- Fixed core of a free-spinning handle that hangs under a robot arm. Its weight is felt by the hand.
- Datum: the arm's underside is z = 0, in mm.
- Holder above: lower face z = −2, M10 thread from there to z = 11.8.
- Two 6800 bearings (10 × 19 × 5), lower faces at z = −7 and −104. The holder's face presses on the upper inner ring.
- A cap with a 5.5 hole presses on the lower inner ring from below.
- Grip round it: bore 16.5, lower end z = −108.
- Worst load: 200 N sideways at the grip's lower end.
- A sensor above reads 10 N m at most; fitting the handle must stay well below that.
- The handle must come off with a common key, from below.
- 50 a year, indoors.

The neck under the thread is the critical place. There 200 N × 0.108 m = 21.6 N m act on a 7.8 mm relief, which gives 464 MPa if the clamped bearing ring helps nothing. 6061-T6 yields at about 240 MPa and would bend. 7075-T6 holds at about 500, with little margin, so this load needs a test. Steel would add about 65 g in the hand.

It is turned from bar. Both ends have 9.99 mm seats, so the rings slide on. Between them a 13 mm body clears the grip's bore by 1.75 mm, and its 12.6 mm shoulders touch the inner rings only. The holder's face clamps the upper ring.

The lower end stops 0.3 mm inside its bearing, so the cap presses on the ring and not on the spindle. An M5 thread takes the cap's screw. In front of it a broached socket fits a 6 mm key, which turns the whole handle in with 3.5 N m, about a third of the sensor's range.

CAD program (CadQuery, mm):

```python
"""Handle spindle. With the cap off, a 6 mm key turns the whole handle in or out of its M10 thread.

It takes 3.5 N m and the cap's screw 2 N m, both within the force sensor's range"""

import math
import cadquery as cq

PITCH = {3: 0.5, 4: 0.7, 5: 0.8, 6: 1, 8: 1.25, 10: 1.5, 12: 1}
TAP_DRILL = {3: 2.5, 4: 3.3, 5: 4.2, 6: 5, 8: 6.8, 10: 8.5, 12: 11}
SENSOR_H = 15.7
SENSOR_TOP = 27.5
ADAPTER_TOP = SENSOR_TOP - SENSOR_H
HANDLE_BEARING = (10, 19, 5)
HANDLE_THREAD = 10
HANDLE_SEATS = (-7, -104)


def drill(d, z, depth):
    return cq.Workplane("XY", origin=(0, 0, z)).circle(d / 2).extrude(depth)


def tap(size, z, depth):
    """A blind thread, drilled three pitches deeper."""
    return drill(size, z, depth).union(drill(TAP_DRILL[size], z, depth + 3 * PITCH[size]))


def hexagon(flats, z0, z1):
    return cq.Workplane("XY", origin=(0, 0, z0)).polygon(6, flats / math.cos(math.pi / 6)).extrude(z1 - z0)


SPINDLE_D, SPINDLE_TOP, SPINDLE_TAP = 13, ADAPTER_TOP - 0.5, 17
SPINDLE_KEY, SPINDLE_KEY_DEPTH, SPINDLE_PILOT = 6.1, 5, (6, 6)

r, (upper, lower), width = HANDLE_BEARING[0] / 2 - 0.005, HANDLE_SEATS, HANDLE_BEARING[2]
relief, thread, body, end = upper + width - 1, HANDLE_THREAD / 2, SPINDLE_D / 2, lower + 0.3

spindle = (
    cq.Workplane("XZ")
    .polyline([
        (0, end), (r - 0.4, end), (r, end + 0.4), (r, lower + width), (6.3, lower + width), (6.3, lower + width + 2), (body, lower + width + 2),
        (body, upper - 2), (6.3, upper - 2), (6.3, upper), (r, upper), (r, relief), (3.9, relief), (3.9, relief + 3), (thread, relief + 3),
        (thread, SPINDLE_TOP - 1.1), (thread - 1.1, SPINDLE_TOP), (0, SPINDLE_TOP),
    ])
    .close()
    .revolve(360, (0, 0, 0), (0, 1, 0))
    .cut(tap(5, end, SPINDLE_TAP))
    .cut(drill(SPINDLE_PILOT[0], end, SPINDLE_PILOT[1]))
    .cut(hexagon(SPINDLE_KEY, end, end + SPINDLE_KEY_DEPTH))
)

result = spindle
```
